Each front corner of a driverless truck rests on a small swivelling castor. This piece joins its wheel to its kingpin.

Datum: swivel axis, heights from the floor.
- Above: the kingpin's flange, 86 across, with its underside at 57 and a 14 mm spigot that reaches 4 mm lower.
- Wheel: 50 diameter, 40 wide, hub sleeve 43.6 long, on a 10 mm axle at height 25, trailing the swivel axis by 22.
- The whole turns endlessly in a round pocket of about 54 mm radius.
- Load: up to 2.25 kN on one wheel.
- Dry concrete floor, with some dirt.
- Quantity: 2,000 a year.

The wheel needs a leg on each side and a flat top under the flange, which is a folded U. It is laser cut from 4 mm S355, folded, welded to the kingpin and zinc plated.

The legs stand 44 apart, which leaves 0.4 for the hub sleeve. The crown's underside is at 53, 3 mm over the tyre. At the axle the legs lie inside the flange's edge, so the wheel's load goes up into the flange and the thin crown isn't left to bend alone. At the axle each leg takes 1.13 kN on 10 x 4 mm, or 28 MPa.

The legs end 12 mm above the floor and are cut away at the front, where nothing is carried. The rear corners swing at 44 mm radius, inside the pocket. The axle's holes and the kingpin's are finished after folding, because bending scatter would put them out of line.

CAD program (CadQuery, mm):

```python
"""Castor fork."""

import cadquery as cq

CASTOR_TRAIL = 22
CASTOR_D = 50
CASTOR_FORK_T, CASTOR_FORK_GAP, CASTOR_FORK_TOP, CASTOR_AXLE_D = 4, 44, 57, 10

KINGPIN_HOLE = 14.5


def castor_fork():
    """The crown lies flat, its underside on z = 0 and the kingpin on the origin."""
    t, front, back = CASTOR_FORK_T, -18, CASTOR_TRAIL + 14
    half, drop = CASTOR_FORK_GAP / 2 - t, CASTOR_FORK_TOP - 2 * t - CASTOR_D / 2
    inner, outer = half + t, half + 2 * t
    bottom = -t - drop - 13

    # The bent sheet: crown, bends of inner radius t, and legs
    sheet = (
        cq.Workplane("YZ", origin=(front, 0, 0))
        .moveTo(-half, t)
        .lineTo(half, t)
        .tangentArcPoint((outer, -t), relative=False)
        .lineTo(outer, bottom)
        .lineTo(inner, bottom)
        .lineTo(inner, -t)
        .tangentArcPoint((half, 0), relative=False)
        .lineTo(-half, 0)
        .tangentArcPoint((-inner, -t), relative=False)
        .lineTo(-inner, bottom)
        .lineTo(-outer, bottom)
        .lineTo(-outer, -t)
        .tangentArcPoint((-half, t), relative=False)
        .close()
        .extrude(back - front)
    )

    # The outline of the legs, seen from the side
    side = (
        cq.Workplane("XZ")
        .polyline([
            (front, t),
            (back, t),
            (back, bottom),
            (CASTOR_TRAIL - 10, bottom),
            (front, -t - 12),
        ])
        .close()
        .extrude(outer + 1, both=True)
        .edges(cq.selectors.NearestToPointSelector((back, 0, bottom)))
        .fillet(12)
        .edges(cq.selectors.NearestToPointSelector((CASTOR_TRAIL - 10, 0, bottom)))
        .fillet(10)
    )

    return (
        sheet.intersect(side)
        .faces(">Z")
        .workplane(origin=(0, 0, 0))
        .hole(KINGPIN_HOLE)
        .faces(">Y")
        .workplane(origin=(CASTOR_TRAIL, 0, -t - drop))
        .hole(CASTOR_AXLE_D)
    )


result = castor_fork()
```
